Each caster of a power wheelchair turns in a vertical bearing housing, and this cap closes the housing's top against rain and road dirt. The housing has a flat upper face and a bore of 34.98 mm; measured down from that face, the caster stem ends at 1.5 mm, its M12 lock nut (18 mm across flats) lies below that, and the bearing starts at 19 mm. The cap carries no load but must stay put over kerbs, come off by hand or with a thumbnail so that the nut can be tightened, and go back on many times; 8,000 are needed a year.

The cap must grip a plain bore and still come off, so it is a soft plug, injection moulded in TPE. Its skirt measures 35.7 mm at the root and 35.4 near the tip, against a bore of 34.98, so it is squeezed all round and needs no groove or clip. The last millimetre tapers to 34 mm and finds the bore by itself.

The skirt is 8 mm deep, which leaves 11 mm to the bearing. Inside it is over 31 mm wide, clear of the nut. The top is a 39 mm disc that laps about 2 mm over the bore's edge, sheds water and gives a thumbnail something to lift. Inside the skirt its underside lies 0.4 mm above the housing's face, so the stem end stays 1.9 mm away. The skirt is about 2 mm thick and tapers inside and out, so the piece leaves a plain two-part tool.

The model, in FreeCAD:

```python
"""Swivel cap. Its soft skirt is 0.6 larger than the bore."""

import math
import FreeCAD as App
import Part
from FreeCAD import Vector

SWIVEL_D = 35

r = SWIVEL_D / 2 + 0.3

# top rim, rounded with radius 2
rim_r = 2
corner = Vector(19.4, 0, 2.6)
back = Vector(-1, 0, 0)
on = (Vector(19.5, 0, 0) - corner).normalize()
half = back.getAngle(on) / 2
run = rim_r / math.tan(half)
start = corner + back * run
middle = corner + (back + on).normalize() * (rim_r / math.sin(half) - rim_r)
end = corner + on * run

rim = Part.Arc(start, middle, end).toShape()
outline = Part.makePolygon([
    end,
    Vector(19.5, 0, 0),
    Vector(r + 0.05, 0, 0),
    Vector(r - 0.1, 0, -7),
    Vector(r - 0.8, 0, -8),
    Vector(r - 2, 0, -8),
    Vector(r - 2.2, 0, 0.4),
    Vector(0, 0, 0.4),
    Vector(0, 0, 2.6),
    start,
])
profile = Part.Face(Part.Wire([rim] + outline.Edges))

result = profile.revolve(Vector(0, 0, 0), Vector(0, 0, 1), 360)
Part.show(result)
```
